- Anchors the rear eye of a linear actuator to a robotic hand's aluminium palm frame. The eye tilts on its own ball; the pin stands still.
- Ball: bore 3.01 mm, 3 mm wide.
- Four places: the ball lies on a flat shelf with 11 mm of frame below it and nothing above. Measured from the shelf, the load acts 1.5 mm up.
- Fifth place: the ball lies in a 3.1 mm slot, under an ear 5.45 mm thick, with solid frame below.
- The frame can be bored to suit; one pin should serve all five places.
- Load: 1.4 kN across the pin, held at rest.
- Access from one side only, with a small hand tool; it must come out for service.
- 4,000 a year, used dry and indoors.

On the shelf the pin is a cantilever, and that settles the steel. 1,400 N × 1.5 mm = 2.1 N m on a 2.99 mm shank gives 800 MPa. Stainless 420 at 50 HRC has about twice that strength and needs no plating that would spoil the fit. The pin is turned, hardened, then ground on the shank.

The 9.8 mm shank passes the ball and still has 6.8 mm in the frame, so the bore takes the side load. The M2.5 thread beyond it only pulls the pin down. A 1.9 mm relief between the two gives the thread and the grinding wheel a clean end.

The 5 mm head clamps the ball on the shelf. In the slot it sits on the ear instead, and the same shank reaches through the ball into the frame below. A screwdriver slot in the head suits access from one side.

CAD program (CadQuery, mm):

```python
"""Eye pin. z = 0 is the underside of the head, and the thread points down; the shelf under the ball is at z = -3."""

import cadquery as cq

RUN = 0.03  # play of the screwdriver in its slot
TIGHT = 0.01  # of a press fit, and the play of a ground pin that doesn't turn
EYE_BORE = 3
EYE_HEAD_D, EYE_HEAD_H, EYE_SHANK, EYE_THREAD, EYE_RELIEF_D, EYE_RELIEF_W, EYE_PIN_L = 5, 1.6, 9.8, 2.5, 1.9, 1.1, 13.9  # the hardened pin that the eye hangs on
SLOT_W, SLOT_DEPTH = 1, 0.9  # for a screwdriver


def driver_slot(top):
    return cq.Workplane("XY", origin=(0, 0, top - SLOT_DEPTH)).box(SLOT_W + RUN, 10, 2, centered=(True, True, False))


def eye_pin_profile():
    r, stud, neck, head = (EYE_BORE - TIGHT) / 2, EYE_THREAD / 2, EYE_RELIEF_D / 2, EYE_HEAD_D / 2
    return [(0, -EYE_PIN_L), (stud - 0.3, -EYE_PIN_L), (stud, 0.3 - EYE_PIN_L), (stud, -EYE_SHANK - EYE_RELIEF_W), (neck, -EYE_SHANK - EYE_RELIEF_W), (neck, -EYE_SHANK),
            (r - 0.15, -EYE_SHANK), (r, 0.15 - EYE_SHANK), (r, 0), (head, 0), (head, EYE_HEAD_H), (0, EYE_HEAD_H)]


result = (
    cq.Workplane("XZ")
    .polyline(eye_pin_profile())
    .close()
    .revolve(360, (0, 0, 0), (0, 1, 0))
    .cut(driver_slot(EYE_HEAD_H))
)
```
